We need the visible upper housing of a window cleaning robot. Datum: glass z=0, body centre x=y=0, mm; * repeats half-turned about z.

- Below: a band ends at z 36, with a radius there of 65.6 about the line between (±75,0). The base's rim inside it has radius 63.2.
- *Base posts (−123,22.4), (−93.8,−51.7), (−17,54): cups Ø6.1, floor z 42.
- *Grip cup with exhaust grille, outside 116 wide, z 63 to about 90, back wall 27.5 from the middle; its ears at (±25,−23.5), z 66.3, take a hand's squeeze.
- Tank lid: top z 61.5, fixings (−88,−6.5), (−54,−6.5). Its sight ridge, 67.5×14.5 with round ends, is centred on (−83.8,−21.3) inside a 2 mm foam gasket.
- Socket M8 (−105,0); switch 13×19.2 (88,0); receiver window Ø12 on Ø8 (111,0); lamps Ø3 (106,−11), (106,−17); sounder (103,−28).
- Spray nozzle Ø12.5, 65 from (−75,0) at 225°, z 43.8, aimed 15° down.
- Cord Ø4 (129.5,0), 250 N outward.
- Fan motor top z 89.5.
- Trim strip, glued on round the housing: z 43.7 to 46.2, radius 62.65 inside and 64.6 outside about the same line as the band, with a gap 21 wide for the nozzle. *Gate scar Ø1 under it at (50,−63.6).

Yearly: 100,000.

The fan motor forces a hump in the middle, so the top rises to z 95 there and falls toward both ends. That leaves 3.5 mm between the motor and the 2 mm wall.

I mould the shell in ABS, drawn along z. The two grip openings face sideways and take a side core each. The nozzle's hole lies askew to every draw, so it is drilled afterwards through an arched hood.

Socket, switch and receiver window need level faces on a curved top, so each gets its own flat sunk seat. A collar round the tank's window presses the 2 mm gasket to 1.4 mm and keeps spilt water out.

The screw bosses hang from the top and the leaning walls, and those of the posts end in the base's cups, which centre the shell. Every pilot hole runs on to 2 mm from the outer face. Holes 8.5 to 20 mm deep would stop 4 to 16 mm short of it, and the solid bosses above them, 6 mm across on a 2 mm wall, would show as sink marks. The rings that remain are about as thick as the wall and can still leave a faint mark. Gussets, 1.5 mm thick at the top and 1.1 mm at their foot, brace the grille's bosses against a squeezing hand. The moulding gate sits on a tab inside the skirt, where its scar is hidden.

CAD program (build123d, mm):

```python
"""Shell."""

import math
from functools import cache
from build123d import *

ADD, CUT, KEEP = Mode.ADD, Mode.SUBTRACT, Mode.INTERSECT
WALL, THIN, DRAFT = 2.0, 1.5, 1.0
BOSS_D = 5.8
PILOT_D = 2.3
PILOT_DEPTH = 8.5


def polar(r, angle, centre=(0, 0)):
    return centre[0] + r * math.cos(math.radians(angle)), centre[1] + r * math.sin(math.radians(angle))


def both(places):
    """The places, and those that lie opposite them about the fan's axis."""
    return [*places, *((-x, -y) for x, y in places)]


WHEEL_X = 75.0
FRONT = (-WHEEL_X, 0)
SHELL_Z = 36.0
LEDGE_Z = 43.7
TRIM_Z = 46.2
BAND_R = 66.6
SKIRT_R = 65.4
NECK_R = 62.5
TRIM_R = 64.6
ROPE_EYE, ROPE_HOLE_D, ROPE_Z, SCOOP_W = (129.5, 0), 6.0, 49.0, 13.0  # the 4 mm safety rope goes straight down through shell and base, out at the rear notch, and is tied round the rim
POSTS = both([polar(53, 155, FRONT), polar(55, 250, FRONT), (-17, 54)])  # screws between base and shell
POST_Z = 42.0
END_STEP, SIDE_STEP = 15, 15.0  # degrees round the end, then millimetres along the side
SHELL_ROWS = [
    (57.5, 60.2, 53.6), (57.3, 60.8, 53.2), (57.0, 61.6, 52.2), (56.5, 62.4, 50.6), (56.0, 63.3, 49.0), (55.5, 64.1, 47.7),
    (54.8, 64.8, 46.4), (53.4, 65.2, 42.8), (51.6, 65.4, 37.2), (50.0, 65.5, 33.0), (49.0, 65.5, 30.7), (48.7, 65.5, 30.0),
]
TOP_HEIGHTS = [95.0, 94.1, 91.3, 86.5, 81.3, 76.8, 73.5, 71.1, 69.3, 67.9, 66.8]  # on the centre line, every SIDE_STEP from the middle
CROWN_R, WALL_BULGE, SEAM_IN, SEAM_W, SEAM_DEPTH = 1000.0, 1.0, 1.2, 0.7, 0.5
SHELL_GATE = (20.0, 59.7)  # a tab behind the trim takes the gate, so that its scar hangs free inside the base's lip
TRIM_GATE, TRIM_GATE_D = (50.0, 1 - TRIM_R), 1.0  # the scars of the trim's two gates lie in pockets of the ledge
SLOT_Y, SLOT_W, SLOT_X = -21.3, 14.5, (-117.5, -50.0)
SOCKET, SOCKET_Z, SOCKET_DISH_D = (-105.0, 0), 69.7, 15.0
SWITCH, SWITCH_Z, SWITCH_HOLE = (88.0, 0), 71.5, (13.0, 19.2)  # KCD1 rocker's panel cut-out
TOP_EYE = (111.0, 0)
TOP_EYE_Z = 68.8
EYE_D = 12.0
EYE_HOLE_D = 8.0
SOUNDER = (103.0, -28.0)
LAMPS = [(106.0, -11.0), (106.0, -17.0)]
GRIP_X, GRIP_Y, GRIP_Z, GRIP_END_Z, GRIP_PEAK_Z, GRIP_DRAFT = 56.5, 54.0, 64.3, 76.5, 97.0, 2
GRIP_CORNERS = (5.0, 7.0, 120.0)  # radii at its floor, its ends and its crown
GRILLE_Y = 29.0
OPENING_GROW, OPENING_Y, OPENING_BEVEL = THIN + 0.1, GRILLE_Y - THIN - 0.2, (34.0, 14)  # the hole in the shell that takes the grille's cup; from this x on, its end follows the cup at this angle
GRILLE_EARS, GRILLE_EAR_Z = [(-25.0, -23.5), (25.0, -23.5)], 66.3
NOZZLE_ANGLE, NOZZLE_TILT, NOZZLE_Z, NOZZLE_D = 225, 15, 43.8, 12.5
HOOD_Z, HOOD_FRONT, HOOD_BACK = 41.0, (66.0, 9.0, 15.0), (54.0, 13.2, 22.0)  # radius, half width and height of the hood's arches
LID_Z = 60.0
TANK_EARS = [(-88.0, -6.5), (-54.0, -6.5)]
TANK_GASKET_GAP = 1.4
NOZZLE_FRAME = Pos(*FRONT, 0) * Rot(0, 0, NOZZLE_ANGLE) * Pos(SKIRT_R - 0.4, 0, NOZZLE_Z) * Rot(0, 90 + NOZZLE_TILT, 0)


def stadium(r):
    with BuildSketch() as s:
        SlotCenterToCenter(2 * WHEEL_X, 2 * r)
    return s.sketch


def rect(x0, x1, y0, y1, r=0.0):
    with BuildSketch() as s:
        with Locations(((x0 + x1) / 2, (y0 + y1) / 2)):
            RectangleRounded(abs(x1 - x0), abs(y1 - y0), r) if r else Rectangle(abs(x1 - x0), abs(y1 - y0))
    return s.sketch


def oblong(span, y, width, inset=0.0):
    with BuildSketch() as s:
        with Locations((sum(span) / 2, y)):
            SlotOverall(span[1] - span[0] - 2 * inset, width - 2 * inset)
    return s.sketch


def drafted(outline, z0, z1, draft=DRAFT):
    """Prisms that have the outline at z0 and narrow toward z1."""
    rise = Vector(0, 0, abs(z1 - z0))
    solids = [Solid.extrude(face, rise) for face in outline.faces()]
    if draft:
        solids = [s.draft([f for f in s.faces() if abs(f.normal_at().Z) < 0.5], Plane.XY, draft) for s in solids]
    return Part([(s if z1 > z0 else s.mirror(Plane.XY)).moved(Pos(0, 0, z0)) for s in solids])


def prism(outline, z0, z1, mode=ADD, draft=DRAFT):
    add(drafted(outline, z0, z1, draft), mode=mode)


def post(places, d, z0, z1, mode=ADD, draft=DRAFT):
    """Round bosses or cored holes, d across at z0 and narrower toward z1."""
    high = abs(z1 - z0)
    with Locations(*(Pos(x, y, (z0 + z1) / 2) * Rot(180 * (z1 < z0), 0, 0) for x, y in places)):
        if draft:
            Cone(d / 2, d / 2 - high * math.tan(math.radians(draft)), high, mode=mode)
        else:
            Cylinder(d / 2, high, mode=mode)


def hole(places, d, z0, z1, lead_in=0.0):
    """Straight holes or seats from z0 to z1, with a chamfer at z0."""
    post(places, d, z0, z1, CUT, 0)
    if lead_in:
        post(places, d + 2 * lead_in, z0, z0 + math.copysign(lead_in, z1 - z0), CUT, 45)


def screw_boss(places, root, top, depth=PILOT_DEPTH):
    """Bosses for ST2.9 screws, with their pilot holes."""
    post(places, BOSS_D + 2 * abs(top - root) * math.tan(math.radians(0.6)), root, top, draft=0.6)
    post(places, PILOT_D + 0.1, top, top - math.copysign(depth, top - root), CUT, 0.55)
    post(places, PILOT_D + 0.9, top, top - math.copysign(0.5, top - root), CUT, 45)


O = [(0, 0)]


def top_height(x, y):
    k, share = divmod(abs(x) / SIDE_STEP, 1)
    return TOP_HEIGHTS[int(k)] * (1 - share) + TOP_HEIGHTS[int(k) + 1] * share - y * y / (2 * CROWN_R)


@cache
def under_top(rise=0.0):
    """All that lies below the crowned top, lifted by rise."""
    last = len(TOP_HEIGHTS) - 1
    grid = [[(k * SIDE_STEP, y, TOP_HEIGHTS[abs(k)] + rise - y * y / (2 * CROWN_R)) for y in (-70, 0, 70)] for k in range(-last, last + 1)]
    return Solid.extrude(Face.make_surface_from_array_of_points(grid, tol=0.01, max_deg=3), (0, 0, -80))


def station(k, r):
    """The point at radius r of row k."""
    turn = 90 // END_STEP
    return polar(r, k * END_STEP, (WHEEL_X, 0)) if k <= turn else (WHEEL_X - (k - turn) * SIDE_STEP, r)


def quarter(points):
    """A curve from the tip to the waist through one (radius, z) of each row."""
    through = [Vector(*station(k, r), z) for k, (r, z) in enumerate(points)]
    ways = [Vector(0, points[0][0] * math.radians(END_STEP), 0), Vector(-SIDE_STEP, 0, 0)]
    return Edge.make_spline(through, ways, parameters=list(range(len(through))), scale=False)


def all_round(shape):
    """A quarter with its three mirror images."""
    half = [shape, shape.mirror(Plane.YZ)]
    return [*half, *(s.mirror(Plane.XZ) for s in half)]


def shell_section(k, inset):
    """(radius, z) of row k: the neck, the leaning wall, the shoulder and the hollow bevel, which runs out above the top."""
    r, z, edge = SHELL_ROWS[k]
    rise = top_height(*station(k, edge)) - z
    bevel = [(r + (edge - r) * f, z + rise * (0.15 * f + 0.85 * f * f)) for f in (0.4, 0.75, 1 + 2 / rise)]
    line = [Vector(*q) for q in [(NECK_R + 0.1, LEDGE_Z - 4), (NECK_R, TRIM_Z), ((NECK_R + r) / 2 + WALL_BULGE, (TRIM_Z + z) / 2), (r, z), *bevel]]
    normals = [Vector(a.Y - b.Y, b.X - a.X).normalized() for a, b in zip(line, line[1:])]
    mitres = [Vector(-1, 0), *((a + b) / (1 + a.dot(b)) for a, b in zip(normals, normals[1:])), Vector(1 / normals[-1].X, 0)]
    points = [tuple(q + m * inset)[:2] for q, m in zip(line, mitres)]
    return [*points, (points[-1][0] - 2, TOP_HEIGHTS[0] + 10)]


@cache
def skin(inset=0.0):
    """The shell's outer body; with an inset, the room inside it, open below."""
    rings = [quarter(points) for points in zip(*(shell_section(k, inset) for k in range(len(SHELL_ROWS))))]
    bands = [face for a, b in ((0, 2), (1, 4), (3, 7), (6, 8)) for face in all_round(Shell.make_loft([Wire([r]) for r in rings[a:b]]).face())]
    upper = Solid(Shell([*bands, *(Face(Wire(all_round(rings[k]))) for k in (0, -1))])).fix()
    with BuildPart() as p:
        for r, half_width, high in (HOOD_FRONT, HOOD_BACK):
            with BuildSketch(Plane((*polar(r, NOZZLE_ANGLE, FRONT), HOOD_Z), x_dir=(0, 0, -1), z_dir=(*polar(1, NOZZLE_ANGLE), 0))):
                Ellipse(high - 1.2 * inset, half_width - 1.1 * inset)
        loft(ruled=True)
        add(upper)
        prism(stadium(BAND_R + 2), SHELL_Z - 20, LEDGE_Z - inset, draft=0)
        prism(stadium(SKIRT_R - inset), SHELL_Z - inset / 2, TOP_HEIGHTS[0] + 5, KEEP, 2)
        add(under_top(-inset), mode=KEEP)
    return p.part


def arch(grow):
    """The outline of the grip pocket, wider by grow, at the mouth of its side core."""
    with BuildSketch() as s:
        Polygon((-GRIP_X, GRIP_Z), (GRIP_X, GRIP_Z), (GRIP_X, GRIP_END_Z), (0, GRIP_PEAK_Z), (-GRIP_X, GRIP_END_Z), align=None)
        for z, r in zip((GRIP_Z, GRIP_END_Z, GRIP_PEAK_Z), GRIP_CORNERS):
            fillet([v for v in s.vertices() if abs(v.Y - z) < 0.01], r)
        offset(amount=grow + 40 * math.tan(math.radians(GRIP_DRAFT)))
    return s.sketch


def sunk_in_side(outline, end):
    """From outside the shell's -Y side to the distance end from the middle."""
    return drafted(outline, GRIP_Y + 40, end, GRIP_DRAFT).rotate(Axis.X, 90)


def shell_dishes(grow=0.0):
    """The flat seats of the socket, the switch and the receiver window, and the scoop of the rope's eye, as they are sunk into the top."""
    (x, y), (long, wide) = SWITCH, SWITCH_HOLE
    with BuildPart() as p:
        post([SOCKET], SOCKET_DISH_D + 2 * grow, SOCKET_Z - grow, SOCKET_Z + 6, draft=-5)
        post([TOP_EYE], EYE_D + 0.4 + 2 * grow, TOP_EYE_Z - grow, TOP_EYE_Z + 6, draft=-3)
        prism(rect(x - long / 2 - 2 - grow, x + long / 2 + 2 + grow, y - wide / 2 - 2 - grow, y + wide / 2 + 2 + grow, 1.5 + grow), SWITCH_Z + 6, SWITCH_Z - grow, draft=3)
        prism(oblong((ROPE_EYE[0] - SCOOP_W / 2, ROPE_EYE[0] + 25), 0, SCOOP_W, -grow), SWITCH_Z, ROPE_Z - grow, draft=2)
    return p.part


def shell_outside():
    """The skin with its seam, its seats and the holes in its top."""
    with BuildPart() as seam:
        for inset, mode in ((SEAM_IN, ADD), (SEAM_IN + SEAM_W, CUT)):
            prism(Face(Wire(all_round(quarter([(row[2] - inset, 0) for row in SHELL_ROWS])))), SHELL_Z, TOP_HEIGHTS[0] + 5, mode, 0)
        add(under_top(-SEAM_DEPTH), mode=CUT)
    with BuildPart() as p:
        add(skin())
        add([seam.part, shell_dishes()], mode=CUT)
        add(shell_holes(), mode=CUT)
        post(both([TRIM_GATE]), TRIM_GATE_D + 0.9, LEDGE_Z, LEDGE_Z - 0.6, CUT, 3)
    return p.part


def shell_holes():
    (x, y), (long, wide) = SWITCH, SWITCH_HOLE
    with BuildPart() as p:
        post([SOCKET], 8.2, SOCKET_Z + 1, SOCKET_Z - 3, draft=0)  # M8 x 0.75 collar of the 5.5 x 2.1 socket
        post([TOP_EYE], EYE_HOLE_D, TOP_EYE_Z + 1, TOP_EYE_Z - 3, draft=0)
        prism(rect(x - long / 2, x + long / 2, y - wide / 2, y + wide / 2), SWITCH_Z + 1, SWITCH_Z - 3, draft=0)
        post([SOUNDER, *(polar(3.5, 60 * k, SOUNDER) for k in range(6))], 1.6, 80, 67, draft=0)
        post(LAMPS, 3.5, 80, 67, draft=0)
        post([ROPE_EYE], ROPE_HOLE_D, ROPE_Z, ROPE_Z - 3, draft=0)
        post([ROPE_EYE], ROPE_HOLE_D + 3.6, ROPE_Z + 1, ROPE_Z - 0.8, draft=45)
    return p.part


def tank_slot():
    """The window in the top that the lid's ridge fills, and the bore of the collar under it."""
    return drafted(oblong(SLOT_X, SLOT_Y, SLOT_W, -0.25), LID_Z, TOP_HEIGHTS[0], 0.7)


def grille_opening(outline):
    """The room of the side core that makes the hole for a grille's cup; its corners are bevelled to clear the collar."""
    x, angle = OPENING_BEVEL
    with BuildPart() as p:
        add(sunk_in_side(outline, OPENING_Y))
        for side in (-1, 1):
            split(bisect_by=Plane((side * x, -OPENING_Y, 0), z_dir=(*polar(1, 90 - side * angle), 0)), keep=Keep.BOTTOM)
    return p.part


def shell_room():
    """The room inside the shell, less the bosses and the backs of the seats."""
    with BuildPart() as fittings:
        prism(rect(SLOT_X[0] - 6, SLOT_X[1] + 6, SLOT_Y - SLOT_W, SLOT_Y + SLOT_W), LID_Z, TOP_HEIGHTS[0], draft=0)
        add(under_top(0.05 - WALL), mode=CUT)
        prism(oblong(SLOT_X, SLOT_Y, SLOT_W, -2.05), TOP_HEIGHTS[0], LID_Z + THIN + TANK_GASKET_GAP, draft=0.6)  # the collar that bears on the tank's gasket, its root rounded into the top
        fillet([edge for face in fittings.faces() for wire in face.inner_wires() for edge in wire.edges()], 0.6 * WALL)
        add(shell_dishes(WALL))
        x, y = SHELL_GATE
        prism(rect(x - 3, x + 3, y - 1.3, y + 1.3), SHELL_Z + 18, SHELL_Z, draft=0.6)
        for x, y in both(GRILLE_EARS):  # gussets that carry a hand's squeeze on the grille
            prism(rect(x - 0.8, x + 0.8, y, y - math.copysign(11, y)), TOP_HEIGHTS[0], GRILLE_EAR_Z + 5, draft=0.6)
        for places, z in ((POSTS, POST_Z), (both(GRILLE_EARS), GRILLE_EAR_Z), (TANK_EARS, LID_Z + THIN)):
            screw_boss(places, TOP_HEIGHTS[0], z, TOP_HEIGHTS[0] - z)  # the pilot holes end where the room does, WALL from the outer face
    with BuildPart() as p:
        add(skin(WALL))
        fillet(p.faces().sort_by(Axis.Z)[-1].edges(), WALL / 2)
        add(fittings.part, mode=CUT)
    return p.part


with BuildPart() as p:
    add(shell_outside())
    add(shell_room(), mode=CUT)
    add(tank_slot(), mode=CUT)
    opening = grille_opening(arch(OPENING_GROW))
    with PolarLocations(0, 2):
        add(opening, mode=CUT)
    with Locations(NOZZLE_FRAME):
        hole(O, NOZZLE_D + 0.1, 4, -9)

result = p.part
```
